A thin formed ABS panel covers the left side of the robot's tower. It stands on the tower floor; at its head something must tie it to the steel roof without a screw showing outside. That is your part.

Datum: drive axle for x, centre plane for y, floor for z. The roof's top is at z 865, with M4 threads at x -55 and x 22, both at y 150. The panel's inner face is 168.5 mm from the centre plane at x -75 and curves inward fore and aft with a radius of about 1,500 mm. Elastic glue will be used on it, and the film must not be squeezed out below 0.15 mm.

Assume a hand pulling the panel outward with 125 N. The top cover closes the space above later, so the screws are reached from above. One per robot, 1,000 a year.

The rail is a strip that follows the panel, with two feet on the roof. I mould it in ABS, the panel's own material, so both expand alike and one glue suits both.

The strip is 101 mm long, 16 mm high and 3 mm thick. The 125 N pull spreads over 101 x 16 = 1,616 mm², or 0.08 MPa in the glue.

Its face stands 0.4 to 0.6 mm off the panel. Four pips, 4 mm wide with round tops, rise about 0.2 mm from it, so pressing the parts together still leaves at least 0.21 mm of elastic glue.

Two feet, 16 mm wide and 3 mm thick, reach inward over the threads. Their 4.5 mm holes give the M4 screws a little play to settle the panel. Faces drafted by 0.6 degrees thin the strip toward its top, so the mould half that forms it lifts off upward. Plain round pips would block that pull: they would start 1 mm above the strip's lower edge and stand 0.21 mm out from it, so the steel would scrape them off, and the glue would lose its stop. So each pip runs on down, 4 mm wide, to the lower edge at z 865.

CAD program (FreeCAD, mm):

```python
"""Left head rail."""

import math
import FreeCAD as App
import Part
from FreeCAD import Vector

WALL = 3
LINING = WALL + 0.19  # what lies against the inside of a formed cover keeps this far from its outside
THICK_BOND, PIP_D, PIP_TOP = WALL + 0.4, 4, LINING  # the wide tower sides are bonded with elastic glue, and pips keep its thickness
DRAFT = 1
HEAD_PIPS = (-56, -20, 16, 27)
HALF_WIDTH = 171.5
SIDE_R, SIDE_X = 1500, -75
PLATE_T = 3
ROOF_Z = 862
ROOF_TOP = ROOF_Z + PLATE_T
SIDE_LUGS = [(-55, 150), (22, 150)]
CLEAR = {3: 3.4, 4: 4.5, 5: 5.5, 6: 6.6}


def tan(degrees):
    return math.tan(math.radians(degrees))


def tower(wall, high, draft=0.0):
    """The crowned side of the tower, as a round body from the roof up. With draft, it narrows upward."""
    base, r = Vector(SIDE_X, HALF_WIDTH - SIDE_R, ROOF_TOP), SIDE_R - wall
    if draft:
        return Part.makeCone(r, r - high * tan(draft), high, base)
    return Part.makeCylinder(r, high, base)


def pips(xs, z, high):
    """On the face of a rail that looks at the left tower side. They run down to its lower edge, so that the mould lifts off upward."""
    bodies = []
    for x in xs:
        x0, x1 = x - PIP_D / 2, x + PIP_D / 2
        a, b = Vector(x0, 100, ROOF_TOP), Vector(x1, 100, ROOF_TOP)
        c, d = Vector(x1, 100, z), Vector(x0, 100, z)
        outline = Part.Wire([
            Part.LineSegment(a, b).toShape(),
            Part.LineSegment(b, c).toShape(),
            Part.Arc(c, Vector(x, 100, z + PIP_D / 2), d).toShape(),
            Part.LineSegment(d, a).toShape(),
        ])
        body = Part.Face(outline).extrude(Vector(0, 100, 0))
        bodies.append(body.common(tower(PIP_TOP, high)).cut(tower(WALL + 2, high)))
    return bodies


def make_head_rail_left():
    high = 16
    top = ROOF_TOP + high

    # the inner face narrows downward, from the top of the rail
    outer = tower(THICK_BOND, high, 0.6)
    inner_r = SIDE_R - THICK_BOND - WALL
    inner = Part.makeCone(inner_r - high * tan(0.6), inner_r, high, Vector(SIDE_X, HALF_WIDTH - SIDE_R, ROOF_TOP))

    # the ends have draft
    x0, x1, lean = SIDE_LUGS[0][0] - 12, SIDE_LUGS[1][0] + 12, high * tan(DRAFT)
    ends = Part.makePolygon([
        Vector(x0, 100, ROOF_TOP),
        Vector(x1, 100, ROOF_TOP),
        Vector(x1 - lean, 100, top),
        Vector(x0 + lean, 100, top),
        Vector(x0, 100, ROOF_TOP),
    ])
    block = Part.Face(ends).extrude(Vector(0, 100, 0))
    rail = block.common(outer).cut(inner)

    lugs = [
        Part.makeBox(16, 100, WALL, Vector(x - 8, y - 7, ROOF_TOP)).common(tower(WALL + 2, high))
        for x, y in SIDE_LUGS
    ]
    rail = rail.multiFuse(pips(HEAD_PIPS, ROOF_TOP + 3, high) + lugs)

    for x, y in SIDE_LUGS:
        rail = rail.cut(Part.makeCylinder(CLEAR[4] / 2, high + 2, Vector(x, y, ROOF_TOP - 1)))
    return rail.removeSplitter()


result = make_head_rail_left()
Part.show(result)
```
